A 6 kg popcorn kettle tips sideways on two pivots, and this piece holds the rear one. Datum: pivot axis at the kettle bracket's outer face; x right, z up, y rear, mm.

- The pivot is 12 across. Between bracket and pivot hub there are 5 mm for this piece.
- Ceiling underside at z = 200, with M5 holes at x -88, -20, 4, 72 and y = 17.
- A 5 mm stop pin is welded in at (12, 33).
- A silicone bumper stops the kettle at level: contact face at x = -44, centre at y = 17, z = -84. It is 25 long on an M6 x 18 stud and must be adjustable.

Tipped 25°, the kettle must lift off to the right without tools, yet stay seated under 50 N along the axis. A dropped kettle hits the bumper with up to 450 N. Hot steam and oil. 1,500 a year.

The pivot needs an open path out but a firm seat. A slot 12.3 mm wide rises to the right at 35° and ends in a pocket 3 mm deep; the pocket's upright wall keeps the pivot from riding up the slot. The lower lip is rounded so that the pivot slides over it.

I cut and fold the piece from 3 mm stainless 304, which leaves 1 mm either side in the 5 mm gap. Side flanges stiffen the upper web, and a 190 mm foot spreads the load on the ceiling. With 50 N along the axis, the 46 mm web just below the foot sees 50 x 186 / (46 x 3² / 6) = 135 MPa.

The slot cuts into the right side, so the left side bulges by 7 mm. A leg runs down to a folded tab, 7 mm behind the bumper. With a 5.2 mm nut on each side of the tab, the 18 mm stud can be set over about 4.6 mm. At 450 N the tab's root bends at 450 x 14.5 / 45 = 145 MPa; the 23 mm leg above it, in torsion, comes nearer the yield of about 205.

CAD program (CadQuery, mm):

```python
"""Rear hanger.

Here x is to the right, y is up and z points to the front. The pivot's axis is at x = 8, y = -11,
and the front face is on z = 0, which is 1 mm behind the kettle bracket's outer face.
"""

import math

import cadquery as cq

CEILING_Z = 664
RIM_Z = 475
PIVOT_X = 8
PIVOT_Z = -11
PIVOT_D = 12
HANGER_T, HANGER_W, HANGER_Y, HANGER_DROP, SLOT_ANGLE, SLOT_PLAY = 3, 50, 147, 31, 35, 0.3
SLOT_DROP, SLOT_LIP_R = 3, 2  # the slot ends in a pocket behind the pivot
HANGER_OVER, HANGER_FLANGE, FLANGE_Z = 58, 8, 73
HANGER_HEAD, HANGER_FOOT, BOLT_XS = (190, 8), 20, (-80, -12, 12, 80)
STOP_AT = (20, 22)
STOP_D = 5
BUMPER_AT = (-36, -95)
BUMPER_Y = 163
BUMPER_H = 25
BUMPER_SET = 7
ANVIL = 30
HANGER_BULGE = 7
BUMPER_SEAT = BUMPER_AT[0] + BUMPER_H + BUMPER_SET
CLEAR = {3: 3.4, 4: 4.5, 5: 5.5, 6: 6.6}
FLAP = (True, False)
SIDES = (-1, 1)


def fold(x, y, off, width, length, t):
    """A flange with its bend, down from the sheet's edge at x, y; off points off the sheet."""
    c = math.sqrt(0.5)
    section = cq.Plane(origin=(x, y, -t), xDir=(off[0], off[1], 0), normal=(off[1], -off[0], 0))
    return (
        cq.Workplane(section)
        .moveTo(0, t)
        .threePointArc((2 * t * c, 2 * t * c - t), (2 * t, -t))
        .lineTo(2 * t, -t - length)
        .lineTo(t, -t - length)
        .lineTo(t, -t)
        .threePointArc((t * c, t * c - t), (0, 0))
        .close()
        .extrude(width / 2, both=True)
    )


t, top = HANGER_T, CEILING_Z - RIM_Z - 2 * HANGER_T
half, flange = HANGER_OVER / 2 - 2 * t, top - HANGER_HEAD[1] - t - FLANGE_Z
side, seat, low = HANGER_W / 2, BUMPER_SEAT + 2 * t, BUMPER_AT[1] - ANVIL / 2

web = cq.Workplane("XY", origin=(0, 0, -t))
arm = (
    web.polyline([
        (-side, HANGER_DROP), (-side - HANGER_BULGE, HANGER_DROP / 2), (-side - HANGER_BULGE, -HANGER_DROP),
        (seat, low + ANVIL + t), (seat, low), (side, low), (side, HANGER_DROP),
    ])
    .close()
    .extrude(t)
    .edges("|Z and >X and <Y")
    .fillet(4)
)
hanger = (
    web.moveTo(0, -HANGER_DROP)
    .rect(HANGER_W, HANGER_DROP + FLANGE_Z - t, centered=FLAP)  # a step relieves the flanges
    .extrude(t)
    .union(arm)
    .union(web.rect(2 * half, top, centered=FLAP).extrude(t))
    # spreads the hand's force over the ceiling
    .union(web.moveTo(0, top - HANGER_HEAD[1]).rect(*HANGER_HEAD, centered=FLAP).extrude(t))
)

slot_d, slot_angle = PIVOT_D + SLOT_PLAY, math.radians(SLOT_ANGLE)
slot = (
    web.moveTo(
        PIVOT_X + HANGER_W / 2 * math.cos(slot_angle),
        PIVOT_Z + SLOT_DROP + HANGER_W / 2 * math.sin(slot_angle),
    )
    .slot2D(HANGER_W + slot_d, slot_d, SLOT_ANGLE)
    .extrude(t)
)
# the pocket's upright wall keeps the pivot from riding up the slot
pocket = web.moveTo(PIVOT_X, PIVOT_Z + SLOT_DROP / 2).slot2D(SLOT_DROP + slot_d, slot_d, 90).extrude(t)
hanger = (
    hanger.cut(slot)
    .cut(pocket)
    .edges("|Z")
    .edges(cq.selectors.NearestToPointSelector((side, PIVOT_Z, -t / 2)))
    .fillet(SLOT_LIP_R)  # the pivot lifts out over it, under the stop pin
    .cut(web.moveTo(*STOP_AT).circle(STOP_D / 2).extrude(t))
)

for s in SIDES:
    hanger = hanger.union(fold(s * half, FLANGE_Z + flange / 2, (s, 0), flange, HANGER_FLANGE, t))

bolts = (
    cq.Workplane("XZ", origin=(0, top + 2 * t, 0))
    .pushPoints([(x, -2 * t - HANGER_FOOT / 2) for x in BOLT_XS])
    .circle(CLEAR[5] / 2)
    .extrude(t)
)
foot = fold(0, top, (0, 1), HANGER_HEAD[0], HANGER_FOOT, t).cut(bolts)

reach = BUMPER_Y - HANGER_Y - 2 * t
bumper_hole = (
    cq.Workplane("YZ", origin=(seat - 2 * t, 0, 0))
    .moveTo(BUMPER_AT[1], -2 * t - reach)
    .circle(CLEAR[6] / 2)
    .extrude(t)
)
tab = (
    fold(seat, BUMPER_AT[1], (-1, 0), ANVIL, reach + ANVIL / 2, t)
    .edges("|X")
    .edges("<Z")
    .fillet(4)
    .cut(bumper_hole)
)

result = hanger.union(foot).union(tab)
```
